The nose of our racing quadcopter holds and shields the pilot's camera. Origin: midway between the four rotors at floor level, x aft, z up.

- Camera: 14 mm wide, pivoting about y at x = -64, z = 28, set by hand from level to 40 degrees up. Its lens is 12 mm across and reaches 11.7 mm from the pivot. Rubber bushes carry it, one a side: 4.95 mm body to be pressed into a hole, 7 mm flange, 1.8 mm thick, against the camera.
- Guard deck at z = 14: M2 screws come up at (-73.3, ±7.5).
- Frame underside at z = 32.5, front edge at x = -42: M3 screws come down at (-37, ±8).
- USB board, 7 x 21 mm, top face at z = 27.5: M2 screws come up at (-47, ±7.6). Its socket faces up and must stay reachable.
- An accessory plate lies above at z = 42.5, cut away over the USB socket.

It meets gates nose first. 3,000 a year.

A nose that hits gates should be tough and closed round the camera, so I mould it in nylon with 2 mm walls and a front that rolls into the roof on a 13.5 mm radius.

The sides stand about 8.5 mm from the middle inside, which leaves about 1.45 mm beside the camera for each 1.8 mm bush flange; that squeeze grips the camera. The bush holes are 4.6 mm, for a firm press; each needs a slide in the mould. The lens window is 16 mm wide and runs from the front round into the roof, so the lens can swing up. The lens's rounded rim swings 12.8 mm from the pivot. With the front at x = -76.5, the roof at z = 39.7 and a 12 mm roll, it would stand 0.7 to 1 mm proud at every setting, and a gate could strike it first. So the front stands at x = -78, the roof at z = 41.2, and the roll has its 13.5 mm radius; the rim lies at least 0.5 mm inside.

Two front pillars stand on the guard and take its M2 screws; between them the front overhangs the guard's edge by up to 2 mm. Two side rails run back under the frame to 7.6 mm bosses for M3 inserts. The nose is thus held at both levels. Lugs on the rails carry the USB board, and behind the roof the hood is open, so a plug reaches the socket. The board's front edge is at x = -50.5. Side walls that reached back to x = -50.3 at its top face would foul it by 0.2 mm, so their corner there is at x = -51, which leaves 0.5 mm. The top is at 41.2 mm, 1.3 mm under the accessory plate.

The model, in CadQuery:

```python
"""Camera hood."""

import cadquery as cq
from math import radians, tan

DRAFT = 1
SLOPE = tan(radians(DRAFT))
SHUT_OFF = 4                                    # the lean of edges along which a mould's halves shut on each other
SHUT_SLOPE = tan(radians(SHUT_OFF))
M2_INSERT, M3_INSERT = (3, 3), (4, 4)           # diameter, length
FOOT_H = 5                                      # the guard's underside
GUARD_H = 9
GUARD_TOP = FOOT_H + GUARD_H
PLATE_T = 1.5
COVER_TOP = FOOT_H + PLATE_T                    # the cover lies flush in the guard
STANDOFF_L = 26
FRAME_Z = COVER_TOP + STANDOFF_L
HOOD_SCREWS = [(-37, -8), (-37, 8)]
FRAME_NOSE = -42
HOOD_FEET = [(-73.3, -7.5), (-73.3, 7.5)]
PIVOT_X = -64
PIVOT_Z = 28
HOOD_NOSE, HOOD_BROW, HOOD_TOP, HOOD_SILL, HOOD_RAIL = -78, -56.5, 41.2, 19.5, 27.5
HOOD_HALF, HOOD_WALL, HOOD_R, HOOD_EDGE, HOOD_ROOT = 10.7, 2, 13.5, 1.4, 0.6      # the roll keeps the lens's swinging rim inside
HOOD_HEEL, HOOD_FOOT_IN, HOOD_BOSS_D = -70.7, 4.8, 7.6
OPENING_HALF, OPENING_BACK, OPENING_LOW, OPENING_LIP = 8, -65, 21.2, 0.4
BUSH_D = 4.6
USB_X = -47
USB_SCREW_Y = 7.6
USB_LUG_D = 5.4
USB_LUG_H = 4


def cones(points, d, z, height):
    """Bosses of diameter d at z, narrowing upwards."""
    cone = cq.Solid.makeCone(d / 2, d / 2 - height * SLOPE, height)
    return cq.Workplane("XY", origin=(0, 0, z)).pushPoints(points).eachpoint(lambda loc: cone.moved(loc))


def holes(points, d, z, height):
    """Straight holes of diameter d, from z upwards."""
    return cq.Workplane("XY", origin=(0, 0, z)).pushPoints(points).circle(d / 2).extrude(height)


def across(profile, half_width):
    """A side profile of (x, z) corners, extruded to both sides."""
    return cq.Workplane("XZ", origin=(0, half_width, 0)).polyline(profile).close().extrude(2 * half_width)


def lengthwise(profile, x0, x1):
    """An end profile of (y, z) corners, extruded from x0 to x1."""
    return cq.Workplane("YZ", origin=(x0, 0, 0)).polyline(profile).close().extrude(x1 - x0)


def hood_heel(z):
    """(x, z) on the leaning back of the hood's two pillars."""
    return HOOD_HEEL + (z - GUARD_TOP) * SHUT_SLOPE, z


def hood_brow(z):
    """(x, z) on the leaning back of the hood's roof."""
    return HOOD_BROW + (HOOD_TOP - z) * SHUT_SLOPE, z


HOOD_UNDERSIDE = [hood_heel(GUARD_TOP), hood_heel(HOOD_SILL), (-54, HOOD_SILL), (-51, HOOD_RAIL)]       # ends ahead of the USB board


def hood_half(z):
    return HOOD_HALF - (z - GUARD_TOP) * SLOPE


def hood_shell(inset, back):
    """The hood's outer form, or with an inset the room in it: flat sides, and a front that rolls into the top."""
    top = HOOD_TOP - inset
    side = [(hood_half(GUARD_TOP) - inset, GUARD_TOP), (hood_half(HOOD_TOP + 1) - inset, HOOD_TOP + 1)]
    return (
        across([(HOOD_NOSE + inset, GUARD_TOP), (back, GUARD_TOP), (back, top),
                (HOOD_NOSE + inset + (top - GUARD_TOP) * SLOPE, top)], HOOD_HALF + 1)
        .faces(">Z").edges("<X").fillet(HOOD_R - inset)
        .intersect(lengthwise(side + [(-y, z) for y, z in side[::-1]], HOOD_NOSE - 1, back + 1))
    )


def hood_opening():
    """The lens window, open from the front round to the top."""
    plan = (
        cq.Workplane("XY")
        .moveTo(HOOD_NOSE - 2, -OPENING_HALF - 0.5)
        .lineTo(OPENING_BACK, -OPENING_HALF - 0.5)
        .lineTo(OPENING_BACK, OPENING_HALF + 0.5)
        .lineTo(HOOD_NOSE - 2, OPENING_HALF + 0.5)
        .close()
        .extrude(HOOD_TOP + 1)
        .faces(">X").edges("|Z").fillet(5)
    )
    return (
        lengthwise([(-OPENING_HALF + 0.2, OPENING_LOW), (OPENING_HALF - 0.2, OPENING_LOW),
                    (OPENING_HALF + 0.2, HOOD_TOP + 1), (-OPENING_HALF - 0.2, HOOD_TOP + 1)], HOOD_NOSE - 1, OPENING_BACK)
        .faces("<Z").edges("|X").fillet(6)
        .intersect(plan)
    )


def hood_feet():
    """Two pillars in the front corners, which stand on the guard and take its screws."""
    lean = (HOOD_TOP - GUARD_TOP) * SLOPE
    return (
        hood_shell(HOOD_WALL / 2, HOOD_BROW)
        .intersect(across([(HOOD_NOSE, GUARD_TOP), hood_heel(GUARD_TOP), hood_heel(HOOD_TOP), (HOOD_NOSE, HOOD_TOP)], HOOD_HALF))
        .cut(lengthwise([(-HOOD_FOOT_IN, GUARD_TOP), (HOOD_FOOT_IN, GUARD_TOP), (HOOD_FOOT_IN - lean, HOOD_TOP), (lean - HOOD_FOOT_IN, HOOD_TOP)],
                        HOOD_NOSE, HOOD_BROW))
    )


def shoulders(shell, back):
    """The edges between the hood's sides and its front and top."""
    return shell.edges().filter(lambda e: abs(e.Center().y) > 5 and e.Center().x < back - 1 and e.Center().z > GUARD_TOP + 1)


def touches(edge, *shapes):
    """Whether the middle of an edge lies on all the shapes."""
    middle = cq.Vertex.makeVertex(*edge.positionAt(0.5).toTuple())
    return all(shape.distance(middle) < 0.01 for shape in shapes)


back = HOOD_SCREWS[0][0]
hood = shoulders(hood_shell(0, back), back).fillet(HOOD_EDGE)
skin = hood.val().Shells()[0]
opening = hood_opening()
hood = hood.cut(opening)
hood = hood.edges().filter(lambda e: touches(e, skin, opening.val())).fillet(OPENING_LIP)

outline = (
    across([(HOOD_NOSE - 1, GUARD_TOP), *HOOD_UNDERSIDE, (back, HOOD_RAIL), (back, FRAME_Z), (FRAME_NOSE - 0.2, FRAME_Z), (FRAME_NOSE - 0.3, FRAME_Z + 1.5),
            (-51.5, FRAME_Z + 1.5), (HOOD_BROW, HOOD_TOP), (HOOD_BROW, HOOD_TOP + 1), (HOOD_NOSE - 1, HOOD_TOP + 1)], HOOD_HALF + 1)
    .edges(cq.selectors.NearestToPointSelector((-51.5, 0, FRAME_Z + 1.5))).fillet(2)
)
hood = hood.intersect(outline)

room = shoulders(hood_shell(HOOD_WALL, back + 1), back).fillet(HOOD_ROOT).cut(hood_feet())
hood = hood.cut(room)

inner = hood_half(HOOD_RAIL) - HOOD_WALL        # behind the brow the hood opens upwards
flare = [(inner, HOOD_RAIL), (inner + (HOOD_TOP - HOOD_RAIL) * SLOPE, HOOD_TOP)]
hood = hood.cut(
    lengthwise(flare + [(-y, z) for y, z in flare[::-1]], HOOD_BROW - 1, back + 2)
    .intersect(across([hood_brow(HOOD_TOP), hood_brow(HOOD_RAIL), (back + 1, HOOD_RAIL), (back + 1, HOOD_TOP)], HOOD_HALF))
)

usb_screws = [(USB_X, -USB_SCREW_Y), (USB_X, USB_SCREW_Y)]
result = (
    hood
    .union(cones(HOOD_SCREWS, HOOD_BOSS_D, HOOD_RAIL, FRAME_Z - HOOD_RAIL))
    .cut(holes(HOOD_SCREWS, M3_INSERT[0], HOOD_RAIL, HOOD_TOP))
    .union(cones(usb_screws, USB_LUG_D, HOOD_RAIL, USB_LUG_H))
    .cut(holes(usb_screws, M2_INSERT[0], HOOD_RAIL, HOOD_TOP))
    .cut(holes(HOOD_FEET, M2_INSERT[0], GUARD_TOP, M2_INSERT[1] + 3.5))
    .cut(cq.Workplane("XZ", origin=(PIVOT_X, 1.5 * HOOD_HALF, PIVOT_Z)).circle(BUSH_D / 2).extrude(3 * HOOD_HALF))
)
```
